Behind an opening in the front of a router's vertical ram, all the cables and hoses of the cutting head unplug. This part closes the opening.

- The opening is 280 mm wide and 460 mm high with 30 mm corner radii, in flat 8 mm plate.
- Four M6 threads surround it, 305 mm apart across and 485 mm apart in height.
- The flat face is 404 mm wide. At the top of the ram's travel, 70 mm stays free above the opening.
- It keeps flying chips off the plugs.
- A fitter must get it off with one hand tool and lift it away alone.
- Quantity: 12 a year.

A flat lid is enough, since nothing loads it but chips and hands. I cut it from 2 mm DC01 sheet by laser, with no bends. It weighs 2.6 kg, easy to hold in one hand while the last screw comes out.

At 330 x 510 mm it laps the opening by 25 mm all round. The four screw holes then sit in the middle of the lap, 12.5 mm from the lid's edge and 12.5 mm outside the line of the opening. The lid stays within the flat face and well below the free height above.

The holes are 6.6 mm, which lets the M6 screws find their threads. The corners have 10 mm radii so that they do not catch hands.

CAD program (build123d, mm):

```python
"""Ram hatch."""

from build123d import *

SKIN = 2
WALL = 10
CLEAR = {3: 3.4, 4: 4.5, 5: 5.5, 6: 6.6, 8: 9, 10: 11, 12: 13.5, 16: 17.5, 20: 22}
HATCH = (280, 460)
HATCH_LAP = 25


def row(count, pitch, middle=0):
    return [middle + (k - (count - 1) / 2) * pitch for k in range(count)]


def grid(xs, ys):
    return [(x, y) for x in xs for y in ys]


def corners(w, h, *middles):
    return [p for x, y in middles or [(0, 0)] for p in grid(row(2, w, x), row(2, h, y))]


def boss(d, height, z=0, at=((0, 0),), plane=Plane.XY, mode=Mode.ADD):
    with BuildSketch(plane.offset(z)) as sketch:
        with Locations(*at):
            Circle(d / 2)
    extrude(sketch.sketch, amount=height, dir=plane.z_dir, mode=mode)


def holes(at, d, depth, z=0, plane=Plane.XY):
    boss(d, depth, z, at, plane, Mode.SUBTRACT)


HATCH_SCREWS = corners(HATCH[0] + HATCH_LAP, HATCH[1] + HATCH_LAP)

with BuildPart() as hatch:
    with BuildSketch():
        RectangleRounded(HATCH[0] + 2 * HATCH_LAP, HATCH[1] + 2 * HATCH_LAP, WALL)
    extrude(amount=SKIN)
    holes(HATCH_SCREWS, CLEAR[6], SKIN)

result = hatch.part
```
